Inside a robot's elbow, a belt turns the hollow input shaft of the reducer that rolls the forearm. Design the driven pulley. Distances run from the shaft's end face, positive away from the reducer.

- Shaft: 32 mm outside, 21 mm bore, with four M3 threads, 8 mm deep, on a 26.5 mm circle.
- A fixed cable sleeve of 19 mm diameter passes through the bore and must stay clear.
- Belt: HTD 5M, 6 mm wide, its middle at +2 mm, from a 20-tooth motor pulley, whose flanges guide it; reduction 1.3.
- Room: fixed screw heads stand at −2 mm on a 41 mm circle, and a sheet guard stands at +6.5 mm. Nothing may project toward the guard.
- Torque up to 1 N m, reversing, at up to 4,800 rpm.
- 450 robots a year, one in each.

Between the screw heads and the guard there are 8.5 mm for a 6 mm belt. I make the pulley 7 mm wide, centred on the belt, which leaves 0.5 mm on the reducer's side and 1 mm at the guard. A reduction of 1.3 means 26 teeth and 40.2 mm over the tips.

The sleeve needs the middle, so there is no room for a hub with a set screw. The pulley is screwed to the shaft's end instead. A 32 mm recess, 1.5 mm deep, pilots it on the shaft. Behind that stands a 2.3 mm web with a 21 mm hole and four 3.4 mm screw holes. A second recess, 33 mm wide and 3.2 mm deep, sinks the 3 mm screw heads below the face.

That leaves 1.4 mm of rim under the grooves. The thinnest place is in the web, between each screw hole and the 21 mm hole: 13.25 − 1.7 − 10.5 = 1.05 mm. The belt pulls with only 1 / 0.0207 = 48 N, which makes 1 / 0.01325 = 75 N on the circle of the four screws, so 6061 is enough. It is turned, then grooved on the mill and drilled.

The part in FreeCAD (millimetres):

```python
"""Roll pulley, with z = 0 in the middle of the belt and z pointing away from the reducer; the shaft's end face is at z = -2."""

import math
import FreeCAD as App
import Part
from FreeCAD import Vector

ORIGIN = Vector(0, 0, 0)
UP = Vector(0, 0, 1)
CLEARANCE = 3.4
CAP_HEAD = 5.5  # ISO 4762
SHAFT, HOLLOW = 32, 21
BOLT_CIRCLE, BOLT_COUNT = 26.5, 4
BELT_WIDTH, TEETH = 6, 26  # HTD 5M
BELT_PITCH = 5
PITCH_LINE = 0.57
GROOVE_ROOT, GROOVE_DEEP, GROOVE_FLARE, GROOVE_TIP = 1.6, 2.2, 6, 0.5  # the HTD 5M groove: the radius of its root, its depth, the lean of its flanks and the radius of their tips
PULLEY_PILOT = 1.5
PULLEY_RECESS = 3.2
EDGE = 0.3


def polar(radius, angle, centre=ORIGIN):
    return centre + Vector(radius * math.cos(math.radians(angle)), radius * math.sin(math.radians(angle)), 0)


def belt_groove(tip, half):
    """The cutter for the groove on the x axis."""
    root = Vector(tip - GROOVE_DEEP + GROOVE_ROOT, 0, 0)
    across = GROOVE_ROOT + GROOVE_TIP - polar(root.x, GROOVE_FLARE).y
    bearing = GROOVE_FLARE + math.degrees(math.asin(across / (tip - GROOVE_TIP)))
    centre = polar(tip - GROOVE_TIP, bearing)
    low = polar(GROOVE_ROOT, GROOVE_FLARE + 90, root)
    high = polar(GROOVE_TIP, GROOVE_FLARE - 90, centre)
    middle = polar(GROOVE_TIP, (GROOVE_FLARE - 90 + bearing) / 2, centre)
    rim = polar(tip, bearing)
    beyond = Vector(tip + 1, rim.y, 0)

    def across_x(p):
        return Vector(p.x, -p.y, p.z)

    wire = Part.Wire([
        Part.LineSegment(low, high).toShape(),
        Part.Arc(high, middle, rim).toShape(),
        Part.LineSegment(rim, beyond).toShape(),
        Part.LineSegment(beyond, across_x(beyond)).toShape(),
        Part.LineSegment(across_x(beyond), across_x(rim)).toShape(),
        Part.Arc(across_x(rim), across_x(middle), across_x(high)).toShape(),
        Part.LineSegment(across_x(high), across_x(low)).toShape(),
        Part.Arc(across_x(low), Vector(root.x - GROOVE_ROOT, 0, 0), low).toShape(),
    ])
    groove = Part.Face(wire).extrude(Vector(0, 0, 2 * half + 2))
    return groove.translated(Vector(0, 0, -half - 1))


half = BELT_WIDTH / 2 + 0.5
tip = round(TEETH * BELT_PITCH / math.tau - PITCH_LINE, 2)
seat = half - PULLEY_RECESS  # the level that the screws bear on, in a recess for their heads
pilot = PULLEY_PILOT - half
shaft, hollow = SHAFT / 2, HOLLOW / 2
recess = (BOLT_CIRCLE + CAP_HEAD + 1) / 2

# The half section, from (radius, z) points
points = [
    (tip - EDGE, -half),
    (tip, -half + EDGE),
    (tip, half - EDGE),
    (tip - EDGE, half),
    (recess + EDGE, half),
    (recess, half - EDGE),
    (recess, seat),
    (hollow + EDGE, seat),
    (hollow, seat - EDGE),
    (hollow, pilot + EDGE),
    (hollow + EDGE, pilot),
    (shaft, pilot),
    (shaft, -half + EDGE),
    (shaft + EDGE, -half),
]
section = Part.Face(Part.makePolygon([Vector(r, 0, z) for r, z in points + points[:1]]))
pulley = section.revolve(ORIGIN, UP, 360)

# Clearance holes for the screws, half a step off the x axis
screws = [
    Part.makeCylinder(CLEARANCE / 2, 2 * half, polar(BOLT_CIRCLE / 2, (k + 0.5) * 360 / BOLT_COUNT) - UP * half)
    for k in range(BOLT_COUNT)
]
pulley = pulley.cut(screws)

groove = belt_groove(tip, half)
grooves = [groove.rotated(ORIGIN, UP, k * 360 / TEETH) for k in range(TEETH)]
result = pulley.cut(grooves)
Part.show(result)
```
